A feed slide needs a carrier that holds its servo motor in line with a ball screw. The screw's axis lies 45 mm above the underside of a 20 mm thick bed. The bed's end face has two M8 threads 54 mm and two Ø6 dowels 38 mm either side of the centre, all 10 mm above the underside; the dowels stand out 10 mm. The motor has a 60 mm square flange, a Ø50 pilot 3 mm high, four screws M5 on a Ø70 circle and a shaft 30 mm long. A coupling hub takes the last 11 mm of that shaft and must turn freely. The motor weighs 1.7 kg and reacts with up to 3.8 N m. A sheet cover passes 82 mm above the bed's underside. Coolant mist is present. Twelve are needed a year.

What matters here is that motor and screw share one axis, so the plate is located by the bed's dowels and the motor by its pilot. I mill it from C45 flat bar and bore the Ø50.03 register in the same set-up as the dowel holes.

The shaft sets the thickness. Of its 30 mm the hub needs 11, and a 12 mm plate leaves 7 mm of air before the hub. Twelve millimetres also gives the M5 motor screws a full thread and covers the dowels.

The torque is small: 3.8 N m over dowels 76 mm apart is 50 N on each. Width therefore follows from access. At 130 mm the plate carries the M8 screws 54 mm out, well clear of the motor's flange, which ends at 30. It is 80 mm high, 2 mm under the cover. Blackening keeps off the mist only while it holds oil, so the plate is oiled after blackening and wiped with oil again at each service.

CAD program (build123d, mm):

```python
"""Motor plate."""

import math
from dataclasses import dataclass
from build123d import *

PX = (1, 0, 0)
NX = (-1, 0, 0)
SIDES = (-1, 1)
COARSE = {3: 0.5, 4: 0.7, 5: 0.8, 6: 1, 8: 1.25, 10: 1.5, 12: 1.75}
CLEARANCE = {3: 3.4, 4: 4.5, 5: 5.5, 6: 6.6, 8: 9, 10: 11, 12: 13.5}
COUNTERBORE = {5: 9.5, 6: 11, 8: 14.5}
POINT = 0.3  # a drill's point, in diameters
LEAD_IN = 0.5
SLIP = 0.02
BED_T = 20
DOWEL_D = 6
SCREW_Z = 45
MOTOR_PLATE_T, MOTOR_PLATE_HALF, MOTOR_PLATE_H, MOTOR_PLATE_BOLT_Y, MOTOR_PLATE_DOWEL_Y = 12, 65, 80, 54, 38
MOTOR_PILOT = 50
MOTOR_PCD = 70


@dataclass(frozen=True)
class Holes:
    """Like holes that go in at `places` along one way. `d` and `depth` are those of the drill's full diameter."""
    places: list
    along: tuple
    d: float
    depth: float
    through: bool = False
    flat: bool = False
    thread: tuple = None  # major diameter, pitch, depth
    fit: tuple = None  # reamed, bored or ground: diameter, depth
    sunk: tuple = None  # counterbore: diameter, depth
    lead: float = 0
    root: float = 0  # radius at the floor of the widest step

    def steps(self):
        return sorted([(s[0], s[-1]) for s in (self.sunk, self.thread, self.fit) if s] + [(self.d, self.depth)], reverse=True)


def clear(m, places, along, depth, sink=0):
    return Holes(places, along, CLEARANCE[m], depth, through=True, sunk=(COUNTERBORE[m], sink) if sink else None)


def tapped(m, places, along, depth, through=False, drill_to=None, **more):
    d, pitch = m if isinstance(m, tuple) else (m, COARSE[m])
    core = round(d - pitch + 0.001, 1)
    return Holes(places, along, core, drill_to or depth + (0 if through else 2.5 * pitch), through=through, thread=(d, pitch, depth), **more)


def reamed(d, places, along, depth, through=False, drill_to=None, **more):
    return Holes(places, along, round(d - 0.2, 1), drill_to or depth + (0 if through else 1), through=through, fit=(d, depth), **more)


def section(outside, inside=()):
    """Half section of a turned piece about X. Corners are (x, diameter) or (x, diameter, chamfer), front to rear."""
    inner = broken(inside, -1) or [(outside[0][0], 0), (outside[-1][0], 0)]
    corners = [(x, d / 2) for x, d in broken(outside, 1) + inner[::-1]]
    return Face(Wire.make_polygon([c for k, c in enumerate(corners) if c != corners[k - 1]]))


def broken(corners, side):
    """The corners with their chamfers drawn in; side is 1 outside and -1 in a bore."""
    out = []
    for k, (x, d, *edge) in enumerate(corners):
        if not edge:
            out.append((x, d))
        elif k + 1 < len(corners) and corners[k + 1][0] > x:
            out += [(x, d - 2 * side * edge[0]), (x + edge[0], d)]
        else:
            out += [(x - edge[0], d), (x, d - 2 * side * edge[0])]
    return out


def drill(*tables):
    """Cuts the holes into the part that is being built."""
    for holes in tables:
        corners, reached = [], 0
        for d, depth in holes.steps():
            if depth > reached:
                corners, reached = corners + [(reached, d), (depth, d)], depth
        if holes.lead:
            corners[0] = (0, corners[0][1] + 2 * holes.lead)
            corners.insert(1, (holes.lead, corners[1][1]))
        if not (holes.through or holes.flat):
            corners.append((reached + POINT * holes.d, 0))
        half = section(corners)
        if holes.root:
            d, depth = holes.steps()[0]
            half = half.fillet_2d(holes.root, half.vertices().sort_by_distance((depth, d / 2))[:1])
        room = Solid.revolve(half, 360, Axis.X).rotate(Axis.Y, -90)
        add([room.moved(Plane(p, z_dir=holes.along).location) for p in holes.places], mode=Mode.SUBTRACT)


def radial(angle):
    """Outward from the X axis, at an angle from the top (+Z) toward -Y."""
    return (0, round(-math.sin(math.radians(angle)), 9), round(math.cos(math.radians(angle)), 9))


def polar(x, r, angle, z=0):
    return (x, r * radial(angle)[1], z + r * radial(angle)[2])


def square(x, pcd, z=0):
    return [polar(x, pcd / 2, a, z) for a in (45, 135, 225, 315)]


def block(x, y, z, mode=Mode.ADD):
    """A box between two values of x, of y and of z."""
    with Locations((sum(x) / 2, sum(y) / 2, sum(z) / 2)):
        Box(x[1] - x[0], y[1] - y[0], z[1] - z[0], mode=mode)


def both(half):
    return (-half, half)


MOTOR_PLATE_BOLTS, MOTOR_PLATE_DOWELS = [[(s * y, BED_T / 2) for s in SIDES] for y in (MOTOR_PLATE_BOLT_Y, MOTOR_PLATE_DOWEL_Y)]
MOTOR_PLATE_HOLES = [Holes([(MOTOR_PLATE_T, 0, SCREW_Z)], NX, MOTOR_PILOT, MOTOR_PLATE_T, through=True, fit=(MOTOR_PILOT + 0.03, MOTOR_PLATE_T), lead=LEAD_IN),
                     tapped(5, square(MOTOR_PLATE_T, MOTOR_PCD, SCREW_Z), NX, MOTOR_PLATE_T, through=True),
                     clear(8, [(MOTOR_PLATE_T, y, z) for y, z in MOTOR_PLATE_BOLTS], NX, MOTOR_PLATE_T),
                     reamed(DOWEL_D + SLIP, [(0, y, z) for y, z in MOTOR_PLATE_DOWELS], PX, MOTOR_PLATE_T, through=True, lead=LEAD_IN)]

with BuildPart() as part:
    block((0, MOTOR_PLATE_T), both(MOTOR_PLATE_HALF), (0, MOTOR_PLATE_H))
    drill(*MOTOR_PLATE_HOLES)

result = part.part
```
